Needed: a soft strip on the front bumper of a robot vacuum, so that it doesn't mark furniture. The robot weighs 2.7 kg and drives at 0.3 m/s. Datum: robot centre, z up from the floor, angles from the nose.

- Bumper face: radius 157.4 mm, nearly upright, wall 2.4 mm.
- Five holes of 3 mm in the bumper, all parallel to the driving direction, at z 26 mm and 0, ±60 and ±110 mm from the middle.
- The bumper's lower edge is at z 17.
- A sensor window above has its lower edge at z 33 out to 60 degrees each side; from there it drops to z 28 by 66 degrees. The strip must not cover it.
- It may stand out by up to 3 mm.
- Fitted by hand from the front, without tools.
- Indoor use; 100,000 a year.

At 0.3 m/s the robot brings 0.12 J to a chair leg, so the contact face should be soft: TPE, injection moulded to the bumper's curve.

The strip runs from z 20 to 30 and stops at 59 degrees, just before the window drops. It stands 1.9 mm proud, so it touches before the hard shell does.

Five pegs of 2.9 mm go through the bumper's holes. Their barbs are 3.9 mm across, squeeze through and spread behind the wall; tapered tips of 2 mm find the holes. The pegs all point the same way, as the holes do, so the strip pushes on from the front.

The mould parts at z 26, through the middle of the pegs. Each half then forms half a barb and no slide is needed. The crown is also highest there, and the face falls back by 0.1 mm toward both edges as draft.

CAD program (CadQuery, mm):

```python
"""Buffer strip."""

import math
import cadquery as cq

LEAN = 0.7  # draft of the robot's outer wall
RADIUS = 157.5
BUMPER_Z = 17
BUMPER_WALL = 2.4
BUFFER_Z, BUFFER_END, BUFFER_T = (20, 30), 59, 1.9
BUFFER_PEGS, BUFFER_PEG_Z = (0, 60, -60, 110, -110), 26


def tan(angle):
    return math.tan(math.radians(angle))


def skin(z):
    """The robot's outer radius at a height."""
    return RADIUS - (z - BUMPER_Z) * tan(LEAN)


def inner_wall_y(x, z):
    return -math.sqrt((skin(z) - BUMPER_WALL) ** 2 - x ** 2)


low, high = BUFFER_Z
crown = skin(BUFFER_PEG_Z) + BUFFER_T
strip = (
    cq.Workplane("XZ")
    .polyline([
        (skin(low), low),
        (crown - 0.1, low),
        (crown, BUFFER_PEG_Z),
        (crown - 0.1, high),
        (skin(high), high),
    ])
    .close()
    .revolve(2 * BUFFER_END, (0, 0, 0), (0, 1, 0))
    .edges(cq.selectors.RadiusNthSelector(-2))
    .fillet(0.6)
    .rotate((0, 0, 0), (0, 0, 1), 270 - BUFFER_END)
)

for x in BUFFER_PEGS:  # barbs that push through the bumper
    root = math.sqrt((skin(BUFFER_PEG_Z) + 0.9) ** 2 - x ** 2)
    catch = -inner_wall_y(abs(x) + 1.9, BUFFER_PEG_Z + 1.9)
    barb = (
        cq.Workplane("XY", origin=(x, 0, BUFFER_PEG_Z))
        .polyline([
            (0, -root),
            (1.45, -root),
            (1.45, -catch),
            (1.95, -catch),
            (1, 2 - catch),
            (0, 2 - catch),
        ])
        .close()
        .revolve(360, (0, 0, 0), (0, 1, 0))
    )
    strip = strip.union(barb)

result = strip
```
